A crawler's side plate has an opening for reaching inside, 354 mm long and 120 mm high with round ends. It must be closed against stones and mud, and opened with hand tools. From the opening's centre, the 12.7 mm side plate has M8 threads at 0 and ±110 mm along by ±84 mm up, and two more at ±198 mm on the centre line. The track's runs pass 183 mm above and 206 mm below the centre. A lifting peg with a 58 mm head stands 172 mm to the rear and 135 mm up. Each machine has two such openings, and 40 machines are built a year.

The cover only has to keep mud out and stand up to knocks, so it is a flat plate with no rim or hinge. I make it 434 × 200 mm with round ends. That overlaps the opening by 40 mm all round and leaves 16 mm from the long rows of screws to the edge.

The round ends also leave more room at the lifting peg: 17 mm, where square ends would leave 6 mm. The peg's head comes within 117 mm of the centre of the end's arc, and the arc has a radius of 100 mm.

4.76 mm S355 is stiff enough to lie flat between screws 110 mm apart in the long rows and 122 mm apart round the ends. Outline and eight 9 mm holes are cut in one go by laser. The 1 mm of play on M8 lets all eight screws find their threads in the side plate, even if a hole is slightly out of place.

The part in CadQuery (millimetres):

```python
"""Oval cover."""

import cadquery as cq

T5 = 4.76
CLEAR = {3: 3.4, 6: 6.6, 8: 9, 10: 11, 12: 13.5, 16: 17.5, 20: 22, 24: 25}  # ISO 273


def grid(xs, ys):
    return [(x, y) for x in xs for y in ys]


def both(size, centre=0):
    return centre - size, centre + size


OVAL_COVER = (434, 200)
OVAL_SCREWS = grid((-110, 0, 110), both(84)) + grid(both(198), [0])


result = (
    cq.Workplane("XY")
    .slot2D(*OVAL_COVER)
    .pushPoints(OVAL_SCREWS)
    .circle(CLEAR[8] / 2)
    .extrude(T5)
)
```
